- Guides the upper edge of a shear blade and keeps the blade against a hook plate.
- Datums: forward from the cylinder's shoulder; up from its axis.
- Blade: 12.8 mm thick, top at 37.85, where the corner toward the side plate has a 1 mm chamfer; its upper runner is 76 mm long and goes from 52–128 to 152–228 forward.
- Everything below 28 high belongs to line and cutting edge.
- Sits between the hook plate's face and a side plate 30 mm from it. The cylinder's nose ends at 50 forward.
- Crossed at 54 high by M16 screws at 89 and 227, and a 15.97 mm dowel at 116. An 8 mm dowel stands 9 mm out of the hook plate at 200.
- The cut tries to push the blade off the hook plate: allow 24 kN, half of it here.
- Sea water, grease, grit. 20 a year.

What matters is a small, lasting gap beside the blade. The rail is a bar 30 mm thick, filling the space between the plates, with a rebate 13 mm deep and 10 high. That leaves the blade 0.2 mm of side play and a lip 17 mm thick.

With 12 kN at the lip's tip, over 76 mm of runner, bending is 12,000 x 10 / 3,660 = 33 MPa. Wear decides, not strength, so the bar is stainless 420, hardened in the rebate and ground there.

It runs from 63 to 254 mm forward, past the blade's furthest 228. Its lower edge keeps to 28 mm. The rebate's root has a 0.5 mm radius, and the lip is ground 0.2 mm deeper so the wheel runs out cleanly.

The M16 holes are 16.5 mm and locate nothing. The two dowels do that.

The model, in CadQuery:

```python
"""Upper rail. x is zero at the cylinder's shoulder and negative forward; y is up from its axis; z runs from the hook plate's face to the side plate."""

from math import radians, sqrt, tan
import cadquery as cq

LEAD_IN = 0.5
DRILL_POINT = 140
REAM_STOCK = 0.3
DOWEL_FIT = 0.03  # reamers so much under size grip a dowel, so much over let it slip
TONGUE_W = 47
HEAD_HALF = 70  # side plate and rails reach so far above and below the axis
CHANNEL_W, CHANNEL_HALF, LIP_H = 13, 38, 10  # the blade's track
LIP_EDGE = CHANNEL_HALF - LIP_H
FINGER_FRONT = -254
FINGER_CHAMFER = 12
RAIL_T = (TONGUE_W + CHANNEL_W) / 2
UPPER_RAIL_REAR = -63
REBATE_R = 0.5
LIP_RUN_OUT = 0.2  # the lip is ground so much deeper than that root
BIG_HOLE = 16.5
SCREW_Y = 54
UPPER_SCREWS = [(-227, SCREW_Y), (-89, SCREW_Y)]
SHEAR_D = 16
UPPER_SHEAR = (-116, SCREW_Y)
DOWEL_D, DOWEL_L, DOWEL_IN_JAW = 8, 20, 11
UPPER_DOWELS = [(-200, SCREW_Y)]
DOWEL_ROOM = 1  # under the free end


def point_length(d):
    """Length of a drill's point."""
    return d / 2 / tan(radians(DRILL_POINT / 2))


def dowel_hole(d, fit, depth):
    """The room of a blind dowel hole above z = 0, with a chamfered mouth and the drill's point."""
    reamed, drilled = (d + fit) / 2, (d - REAM_STOCK) / 2
    bottom = depth + DOWEL_ROOM
    return (
        cq.Workplane("XZ")
        .polyline([
            (0, 0),
            (reamed + LEAD_IN, 0),
            (reamed, LEAD_IN),
            (reamed, depth),
            (drilled, depth),
            (drilled, bottom),
            (0, bottom + point_length(2 * drilled)),
        ])
        .close()
        .revolve(360, (0, 0, 0), (0, 1, 0))
    )


dowel, root = dowel_hole(DOWEL_D, DOWEL_FIT, DOWEL_L - DOWEL_IN_JAW + DOWEL_ROOM), CHANNEL_W - LIP_RUN_OUT
rebate_y, rebate_z = CHANNEL_HALF - REBATE_R, root - REBATE_R  # centre of the root's radius

bar = (
    cq.Workplane("YZ", origin=(FINGER_FRONT, 0, 0))
    .moveTo(LIP_EDGE, CHANNEL_W)
    .lineTo(rebate_y, CHANNEL_W)
    .lineTo(rebate_y, root)
    .threePointArc(
        (rebate_y + REBATE_R / sqrt(2), rebate_z + REBATE_R / sqrt(2)),
        (CHANNEL_HALF, rebate_z),
    )
    .lineTo(CHANNEL_HALF, 0)
    .lineTo(HEAD_HALF, 0)
    .lineTo(HEAD_HALF, RAIL_T)
    .lineTo(LIP_EDGE, RAIL_T)
    .close()
    .extrude(UPPER_RAIL_REAR - FINGER_FRONT)
    .edges("|Z and <X and >Y")
    .chamfer(FINGER_CHAMFER)
)

for points, d in ((UPPER_SCREWS, BIG_HOLE), ([UPPER_SHEAR], SHEAR_D)):
    bar = (
        bar.faces("<Z")
        .workplane(origin=(0, 0, 0))
        .pushPoints([(x, -y) for x, y in points])  # seen from below, y is reversed
        .cskHole(d, d + 2 * LEAD_IN, 90)
    )

for x, y in UPPER_DOWELS:
    bar = bar.cut(dowel.translate((x, y, 0)))

result = bar
```
